- Backbone of a 94 g toy quadcopter; 100,000 a year.
- Datum: x aft, y right, z up, origin midway between the rotors.
- Four motors, 8.5 x 20 mm, upright at (±44, ±56.5), top at z -5.5 with a 2.4 mm bush above. They enter from below; end caps meet the frame at z -13, with a screw 8 mm outboard, and their cheeks snap onto barbs on the frame 27.5 mm inboard. Two 1.1 mm leads run inboard. Propellers: 60 mm, at z 0, to be ringed.
- Battery 42 x 25 x 8 mm, from above, under a lid at x -39.5 to 29, 36 mm wide; lid screw at (36.5, 0). Its mated XT30 plugs, 20 x 5.2 mm and 10.2 mm high, lie beside it. Leads rise from the circuit board to these and to the lid.
- Circuit board top at z -8, on grommets of 3 mm bore at (±12, ±10.5).
- Foam wing, 6 mm thick, top at z 0, with a seat 0.6 mm deep for the frame. It is clamped from below at z -5.5, 37.2 mm from each rotor axis: straight outboard at the front, 46° outboard of aft at the rear, where the wing's legs stand outboard of the rotors. Belly cover screws at (-33, 0) and (36.5, 0), seats at z -10.5.
- Thrust 0.42 N a rotor; falls of 100 g.
- Moulds: one side action at most.

Falls decide the material: polypropylene bends and comes back, and it is light. At this volume one injection moulding replaces a bolted set of pod, rings and arms.

Everything is laid out for a straight pull. Battery bay and ducts open upward; pod skin, bosses, arms and motor holders open downward. Pod and bay walls are 0.8 mm and the flange over the foam is 1 mm.

The ducts are 70 mm across, which leaves 5 mm round each propeller. Three 1.9 mm spokes leave each holder at z -10.5 and rise to z -3.3 at the ring, so they pass below the blades. The fourth support is a 4.8 mm arm, grooved underneath for the two leads.

Each holder has a 1 mm roof with a 3 mm hole for the bush. The can crushes four small ribs by 0.1 mm, so the bore needs no tight tolerance. The board's posts end in spigots on which the screws seat, which fixes how far the grommets are squeezed.

The part in build123d (millimetres):

```python
"""Frame."""

import math
from functools import cache
from build123d import *

DRAFT = 1
RIB_DRAFT = 0.6
SEAM = 0.2  # gap round a hatch or panel
SLIP = 0.3  # room round the lid's tongue, the battery and its plugs
CRUSH, CRUSH_R, CRUSH_PLAY = 0.1, 0.2, 0.1  # crush ribs: how far they stand into what they grip, their radius, the play between them
ROTOR_X, ROTOR_Y = 44, 56.5
ROTORS = [(-ROTOR_X, -ROTOR_Y), (-ROTOR_X, ROTOR_Y), (ROTOR_X, ROTOR_Y), (ROTOR_X, -ROTOR_Y)]  # front left, front right, rear right, rear left
WING_T = 6
NOSE_X = -188.5
TRAILING_X = 92.5
WING_OUTLINE = [(NOSE_X, 0), (69, 205), (96.5, 177.5), (102.5, 131), (68.5, 100), (TRAILING_X, 75)]
SWEEP = math.degrees(math.atan2(WING_OUTLINE[1][1], WING_OUTLINE[1][0] - NOSE_X))
WALL = 0.8
FUSELAGE = [(-135, -3, 10), (-128, 2.5, 14), (-120, 7.3, 19), (-105, 13, 24), (-88, 16, 25), (-69, 18, 24), (-44, 19.3, 23.5), (-23, 18.3, 23.5),
            (0, 16, 24), (28, 11.8, 26), (44, 9, 30), (58, 5.7, 35), (67, 2.4, 34), (75, -2.5, 30)]  # x, height, radius of the crown
POD_NOSE, POD_NOSE_W, POD_WAIST_X, POD_W, POD_TAIL, POD_BLEND = -105, 34.5, -63, 48, 71, 2
FLANGE_Z, FLANGE_T, FLANGE_D = -0.6, 1, 79
DUCT_D, LINING_T, LINING_Z = 70, 0.8, -4.5
LUG_R, LUG_W, LUG_FLANK, REAR_LUG_ANGLE = 42.5, 19, 45, 46
SWELL_R, SWELL_W, SWELL_FLANK = 41, 9, 68  # the flange widens over the outer spoke
MARK_R, MARK_D, PIN_MARK = 39.5, 1.6, 0.25
CLAMP_R = 37.2
POD_MARK_X = -69
HOLDER_D, HOLDER_TOP, HOLDER_Z, ROOF_T, ROOF_HOLE = 10.6, -4.5, -13, 1, 3
EAR_R, EAR_D, EAR_TOP, EAR_WEB = 8, 5, -8.5, 4.2
SPOKE_D, SPOKE_LOW, SPOKE_HIGH, SPOKE_KNEE, SPOKE_BEND = 1.9, -10.5, -3.3, 15, 10
ARM_W, ARM_TOP, APRON_W, APRON_R = 4.8, -4.8, 13, 34.3
DIP_AT, DIP_Z, DIP_R = 18, -7.2, 52  # the arm's top sags between ring and holder
HATCH_X, HATCH_W, LEDGE = (-39.5, 29), 36, 1.2
TAB_X = 36.5
TAB_D = 9.6
TAB_Z = 5.6
NAIL_X, NAIL_L, NAIL_W = 41.5, 8, 11
TONGUE_W = 6
BAY_X, BAY_W, BAY_FLOOR, FENCE_H = (-34, 25.5), 32.4, -3.2, 5
BOSS_D = 3.6
BOSS_Z = -10.5
PILOT_D = 1.3
TIP_ROOM = 0.5
COVER_SCREWS = [(-33, 0), (TAB_X, 0)]
MOTOR_D = 8.5
MOTOR_Z, MOTOR_SEAT_L = HOLDER_TOP - ROOF_T, 2.8
CAP_BOSS_D, CAP_PILOT_D, EAR_HOLE_D = 3.4, 1.1, 1.6  # for a 1.4 mm thread-forming screw
CHEEK_AT = 27.5
BARB_L, BARB_Z, BARB_H = 3.4, (-11.5, -9.1), 0.6  # on each side of an arm, in the window of the cap's cheek
FLIGHT_T = 0.8
FLIGHT_TOP = -8
FLIGHT_Z = FLIGHT_TOP - FLIGHT_T
FLIGHT_HOLES = [(x, y) for x in (-12, 12) for y in (-10.5, 10.5)]
DAMPER_BORE = 3
DAMPER_H = 2.4
DAMPER_SQUEEZE = 0.3
DAMPER_SEAT_D, DAMPER_SEAT_Z, SPIGOT_Z = 5.2, FLIGHT_TOP + DAMPER_H - DAMPER_SQUEEZE, FLIGHT_Z - DAMPER_H + DAMPER_SQUEEZE
XT30_W = 10.2
XT30_T = 5.2
XT30_HALF = 10
CELL_L = 42
CELL_W = 25
CELL_X = 4
CELL_Y = (CELL_W - BAY_W) / 2 + SLIP
FENCE_Y = CELL_Y + CELL_W / 2 + SLIP
CELL_SOCKET = (-1, (FENCE_Y + LINING_T + BAY_W / 2) / 2, BAY_FLOOR + XT30_W / 2)  # the mated pair lies beside the cell, and lifts out on its leads
HATCH_PADS = [(-21 - 2 * k, -12.4) for k in range(3)]
WING_SQUEEZE = 0.5
CLAMP_Z = WING_SQUEEZE - WING_T
POST_FLOOR = 1
BOARD_SCREW = (1.4, 5)
CRAFT_SCREW = (1.7, 6)
HATCH_SCREW = (2.2, 10)
CAPTIVE_THREAD = 4.4
TAB_FLOOR = 1
CASE_BOSS_D = 4.6
CASE_PILOT_D = 1.6
CASE_CLEAR_D = 2.5


def rise(angle):
    return math.tan(math.radians(angle))


def polar(r, angle):
    return r * math.cos(math.radians(angle)), r * math.sin(math.radians(angle))


def middle(span):
    return (span[0] + span[1]) / 2


def length(span):
    return span[1] - span[0]


def outline(points, corner=0):
    """A face that looks up, whichever way round its corners run."""
    face = Face(Wire.make_polygon(points))
    face = face if face.normal_at().Z > 0 else Face(Wire.make_polygon(points[::-1]))
    return face.fillet_2d(corner, face.vertices()) if corner else face


def post(d, root, tip, draft=RIB_DRAFT):
    """A drafted boss or core pin along z, d across at its tip."""
    high = abs(tip - root)
    return Solid.make_cone(d / 2 + high * rise(draft), d / 2, high, Plane((0, 0, root), x_dir=(1, 0, 0), z_dir=(0, 0, tip - root)))


def slab(xs, ys, root, tip, corner=0, draft=RIB_DRAFT):
    """A drafted rib or pocket along z that spans xs and ys at its tip."""
    rims = []
    for z, more in ((root, abs(tip - root) * rise(draft)), (tip, 0)):
        (x0, x1), (y0, y1) = [(min(span) - more, max(span) + more) for span in (xs, ys)]
        rims.append(outline([(x0, y0, z), (x1, y0, z), (x1, y1, z), (x0, y1, z)], corner and corner + more).outer_wire())
    return Solid.make_loft(rims, ruled=True)


def ribbed_bore(profile, ribs):
    """The section of a bore that grips profile on crush ribs; ribs lists the profile's reach and its angle for each."""
    with BuildSketch() as bore:
        add(profile)
        offset(amount=CRUSH_PLAY)
        with Locations(*[polar(reach - CRUSH + CRUSH_R, angle) for reach, angle in ribs]):
            Circle(CRUSH_R, mode=Mode.SUBTRACT)
    return bore.sketch


def across(width, centre=0):
    return centre - width / 2, centre + width / 2


def grown(span, more):
    return span[0] - more, span[1] + more


ROTOR_PLACES = [Location((x, y, 0), (0, 0, 0 if y > 0 else 180)) for x, y in ROTORS]  # +y points outboard
LUG_PLACES = [Location((x, y, 0), (0, 0, math.copysign(90 + SWEEP if x < 0 else REAR_LUG_ANGLE, y))) for x, y in ROTORS]
SWELL_PLACES = [place * Location((0, 0, 0), (0, 0, 90)) for place in ROTOR_PLACES]
CLAMP_PLACES = [*SWELL_PLACES[:2], *LUG_PLACES[2:]]  # the rear pair, which the legs keep from the outer spokes
SPOKE_ANGLES = (0, 90, 180)


@cache
def fuselage(under=0.0):
    """The hump of cockpit and pod, or the surface that lies so far under it."""
    keel, sections = -8, []
    for x, high, crown in FUSELAGE:
        high, crown = high - under, crown - 1.2 * under
        half = math.sqrt(2 * crown * (high - keel))
        ends = (x, -half, keel), (x, half, keel)
        sections.append(Wire([Edge.make_bezier(ends[0], (x, 0, 2 * high - keel), ends[1]), Edge.make_line(ends[1], ends[0])]))
    return Solid.make_loft(sections)


def crown_height(x):
    (x0, z0, _), (x1, z1, _) = next(pair for pair in zip(FUSELAGE, FUSELAGE[1:]) if pair[1][0] >= x)
    return z0 + (z1 - z0) * (x - x0) / (x1 - x0)


@cache
def frame_plan(more=0.0):
    with BuildSketch() as plan:
        with Locations((POD_WAIST_X, 0)):
            Ellipse(POD_WAIST_X - POD_NOSE + more, POD_NOSE_W / 2 + more)
        add(outline([(POD_WAIST_X - more, -POD_W / 2 - more), (ROTOR_X, -POD_W / 2 - more), (ROTOR_X, POD_W / 2 + more), (POD_WAIST_X - more, POD_W / 2 + more)]))
        with Locations((POD_TAIL - POD_W / 2, 0)):
            Circle(POD_W / 2 + more)
        with Locations(*ROTORS):
            Circle(FLANGE_D / 2 + more)
        fillet(plan.vertices().filter_by_position(Axis.X, POD_WAIST_X - 1, POD_WAIST_X + 1), POD_BLEND - more)
        root = DUCT_D / 2 - 1
        for places, reach, width, angle in ((LUG_PLACES, LUG_R, LUG_W, LUG_FLANK), (SWELL_PLACES, SWELL_R, SWELL_W, SWELL_FLANK)):
            flank = (reach - root) * rise(angle)
            with Locations(*places):
                add(outline([(root, -width / 2 - flank - more), (reach + more, -width / 2), (reach + more, width / 2), (root, width / 2 + flank + more)]))
    return plan.sketch


def hatch_plan(more=0.0):
    with BuildSketch() as plan:
        with Locations((middle(HATCH_X), 0)):
            RectangleRounded(length(HATCH_X) + 2 * more, HATCH_W + 2 * more, 0.6 + more)
    return plan.sketch


def tab_plan(more=0.0, nail=False):
    with BuildSketch() as plan:
        with Locations((TAB_X, 0)):
            Circle(TAB_D / 2 + more)
            Rectangle(TAB_X - BAY_X[1] + more, TAB_D - 1.5 + 2 * more, align=(Align.MAX, Align.CENTER))
        if nail:
            with Locations((NAIL_X, 0)):
                SlotOverall(NAIL_W + 2 * more, NAIL_L + 2 * more, rotation=90)
    return plan.sketch


def prism(plan, z0, z1, taper=0):
    with BuildPart() as solid:
        extrude(plan.moved(Location((0, 0, z0))), amount=abs(z1 - z0), dir=(0, 0, z1 - z0), taper=taper)
    return solid.part


def duct(more=0.0, low=LINING_Z):
    """The air's way through one guard ring; it widens upward."""
    return post(DUCT_D + 2 * more + 2 * (low - LINING_Z) * rise(DRAFT), 25, low, DRAFT)


def spoke_line(start):
    return [(start, SPOKE_LOW), (SPOKE_KNEE, SPOKE_LOW), (DUCT_D / 2 + 0.3, SPOKE_HIGH)]


def arm_dip(more=0.0):
    """The hollow in an arm's top, or the surface that lies so far under it."""
    return Solid.make_cylinder(DIP_R + more, 2 * ARM_W, Plane((-ARM_W, -DIP_AT, DIP_Z + DIP_R), x_dir=(0, 0, 1), z_dir=(1, 0, 0)))


def arm_channel():
    """The groove under an arm in which the motor's leads lie."""
    return slab(across(ARM_W - 2 * LINING_T), (-DUCT_D / 2 - 3, -HOLDER_D / 2), HOLDER_Z - 1, ARM_TOP - LINING_T, 0, DRAFT) - arm_dip(LINING_T)


def motor_seat(z, way):
    """The end of a bore that takes one end of the motor, between four crush ribs."""
    with BuildSketch() as can:
        Circle(MOTOR_D / 2)
    return prism(ribbed_bore(can.sketch, [(MOTOR_D / 2, 45 + 90 * k) for k in range(4)]), z, z + way * MOTOR_SEAT_L)


def throat():
    """The duct below its lining; one of its sixteen flats is the face of the apron."""
    with BuildPart() as way:
        with BuildSketch(Plane.XY.offset(LINING_Z)):
            RegularPolygon(APRON_R, 16, major_radius=False, rotation=180 / 16)
        extrude(amount=HOLDER_Z - LINING_Z, taper=DRAFT)
    return way.part


def lining():
    """The collar that lines a duct, still solid, with the apron from which the arm springs."""
    with BuildPart() as collar:
        add(duct(LINING_T, HOLDER_Z))
        apron = slab(across(APRON_W - 4), (-DUCT_D, -DUCT_D / 4), LINING_Z, HOLDER_Z, 0, 15)
        add(slab(across(2 * DUCT_D), across(2 * DUCT_D), FLANGE_Z + 0.5, LINING_Z, 0, 0) + apron, mode=Mode.INTERSECT)
        add(throat(), mode=Mode.SUBTRACT)
    return collar.part


@cache
def rotor_guard():
    """The spokes, arm and motor holder inside one ring; +y points outboard."""
    with BuildPart() as guard:
        add(post(HOLDER_D, HOLDER_Z, HOLDER_TOP, DRAFT))
        fillet(guard.edges().sort_by(Axis.Z)[-1], 0.5)
        with Locations((0, EAR_R)):
            add(post(EAR_D, HOLDER_Z, EAR_TOP, DRAFT))
        add(slab(across(EAR_WEB), (MOTOR_D / 2 - 1, EAR_R), HOLDER_Z, EAR_TOP, 0, DRAFT))
        add(slab(across(ARM_W), (-DUCT_D / 2 - 0.4, -2), HOLDER_Z, ARM_TOP, 0, DRAFT) - arm_dip())
        with BuildSketch(Plane.XZ.offset(CHEEK_AT)):
            flank, tip = ARM_W / 2, ARM_W / 2 + BARB_H
            barb = [(flank, BARB_Z[0]), (tip, BARB_Z[1] - 0.5), (tip, BARB_Z[1])]
            add(outline(barb + [(-x, z) for x, z in barb[::-1]]))
        extrude(amount=BARB_L / 2, both=True)
        for angle in SPOKE_ANGLES:
            upright = Plane.XZ.rotated((0, 0, angle))
            with BuildLine(upright) as path:
                FilletPolyline(*spoke_line(MOTOR_D / 2), radius=SPOKE_BEND)
            with BuildSketch(Plane(path.line @ 0, z_dir=path.line % 0)):
                Circle(SPOKE_D / 2)
            sweep(path=path.line)
        add(motor_seat(MOTOR_Z, -1), mode=Mode.SUBTRACT)
        add(post(MOTOR_D + 2 * CRUSH_PLAY, HOLDER_Z - 1, MOTOR_Z - MOTOR_SEAT_L, DRAFT), mode=Mode.SUBTRACT)
        add(post(ROOF_HOLE, MOTOR_Z - 1, HOLDER_TOP + 1), mode=Mode.SUBTRACT)
        with Locations((0, EAR_R)):
            add(post(EAR_HOLE_D, HOLDER_Z - 1, EAR_TOP + 1), mode=Mode.SUBTRACT)
    return guard.part


def floor_openings():
    """Where the cell's socket and the hatch's plug come up into the bay on their leads."""
    places = (((BAY_X[1] - XT30_W - 3 * SEAM, BAY_X[1] - SEAM), across(XT30_T + 2 * SEAM, CELL_SOCKET[1])),
              ((HATCH_PADS[-1][0] - 3, HATCH_PADS[0][0] + 2), across(5, HATCH_PADS[0][1])))
    return [slab(xs, ys, BAY_FLOOR + 0.1, BAY_FLOOR - LINING_T - 0.1, 0.4) for xs, ys in places]


underside = BAY_FLOOR - LINING_T
with BuildPart() as room:
    add(fuselage(WALL))
    tongue_way = slab((HATCH_X[0] - 5, BAY_X[0] - LINING_T - 1.2), across(TONGUE_W + 2 * SLIP), 0, 26)
    add(prism(hatch_plan(SEAM + LEDGE), 1, 25) - fuselage(2 * WALL) - tongue_way, mode=Mode.SUBTRACT)
    add(prism(tab_plan(SEAM + LINING_T, nail=True), TAB_Z - LINING_T, 15, -DRAFT), mode=Mode.SUBTRACT)
    with Locations(*ROTORS):
        add(duct(LINING_T), mode=Mode.SUBTRACT)
with BuildPart() as frame:
    # pod and flange
    add(fuselage())
    add(prism(frame_plan(), FLANGE_Z, 25), mode=Mode.INTERSECT)
    add(prism(frame_plan(), FLANGE_Z, FLANGE_Z + FLANGE_T))
    add(room.part, mode=Mode.SUBTRACT)
    # battery bay under the hatch
    add(slab(grown(BAY_X, LINING_T), across(BAY_W + 2 * LINING_T), 25, underside, 2) & fuselage(1.5 * WALL))
    add(prism(hatch_plan(SEAM), 1, 25) - fuselage(WALL + 0.05), mode=Mode.SUBTRACT)
    add(prism(tab_plan(SEAM, nail=True), TAB_Z, 15, -DRAFT), mode=Mode.SUBTRACT)
    add(slab(BAY_X, across(BAY_W), 25, BAY_FLOOR, 1), mode=Mode.SUBTRACT)
    # fences round the cell and its plug, and the floor's openings for the leads
    stop, root, top = CELL_X - CELL_L / 2 - SLIP, BAY_FLOOR - 0.5, BAY_FLOOR + FENCE_H
    for ys in ((-BAY_W / 2 - 0.4, 3 - BAY_W / 2), (FENCE_Y - 3, FENCE_Y + LINING_T / 2)):
        add(slab((stop - LINING_T, stop), ys, root, top))
    add(slab((stop - LINING_T / 2, BAY_X[1] + 0.4), (FENCE_Y, FENCE_Y + LINING_T), root, top))
    for x in across(2 * (XT30_HALF + SLIP) + LINING_T, CELL_SOCKET[0]):
        add(slab(across(LINING_T, x), (FENCE_Y + LINING_T / 2, BAY_W / 2 + 0.4), root, BAY_FLOOR + 1.2))
    add(floor_openings(), mode=Mode.SUBTRACT)
    # bosses for the board, the belly cover and the hatch
    with Locations(*FLIGHT_HOLES):
        add(post(DAMPER_SEAT_D, underside + 0.4, DAMPER_SEAT_Z))
        add(post(DAMPER_BORE - 0.1, DAMPER_SEAT_Z, SPIGOT_Z))  # the screw seats on this spigot, which sets the grommet's squeeze
        add(post(CAP_PILOT_D, SPIGOT_Z - 1, SPIGOT_Z + BOARD_SCREW[1] + TIP_ROOM, 0.3), mode=Mode.SUBTRACT)
    with Locations(COVER_SCREWS[0]):
        add(post(BOSS_D, underside + 0.4, BOSS_Z))
    with Locations(COVER_SCREWS[1]):
        tip = TAB_Z + TAB_FLOOR - HATCH_SCREW[1]
        add(post(CASE_BOSS_D - 0.2, TAB_Z - 0.4, tip - 1))
        add(post(BOSS_D, tip, BOSS_Z))
        add(post(CASE_CLEAR_D, TAB_Z + 1, tip + CAPTIVE_THREAD), mode=Mode.SUBTRACT)
        add(post(CASE_PILOT_D, TAB_Z, tip - TIP_ROOM), mode=Mode.SUBTRACT)
    with Locations(*COVER_SCREWS):
        add(post(PILOT_D, BOSS_Z - 1, BOSS_Z - POST_FLOOR + CRAFT_SCREW[1] + TIP_ROOM), mode=Mode.SUBTRACT)
    # ducts with their guards, and the bosses that locate the rings in the foam and take its clamps
    with Locations(*ROTOR_PLACES):
        add(lining())
        add(duct(), mode=Mode.SUBTRACT)
        add(rotor_guard())
        add(arm_channel(), mode=Mode.SUBTRACT)
    with Locations(*[place * Location((CLAMP_R, 0)) for place in CLAMP_PLACES]):
        add(post(CAP_BOSS_D, FLANGE_Z + 0.2, CLAMP_Z))
        add(post(CAP_PILOT_D, CLAMP_Z - 1, FLANGE_Z, 0.3), mode=Mode.SUBTRACT)
    with Locations(*[place * Location((MARK_R, 0)) for place in LUG_PLACES]):
        add(post(MARK_D, 1, FLANGE_Z + FLANGE_T - PIN_MARK), mode=Mode.SUBTRACT)
    with Locations((POD_MARK_X, 0)):
        add(post(MARK_D, 25, crown_height(POD_MARK_X) - PIN_MARK / 2), mode=Mode.SUBTRACT)

result = frame.part
```
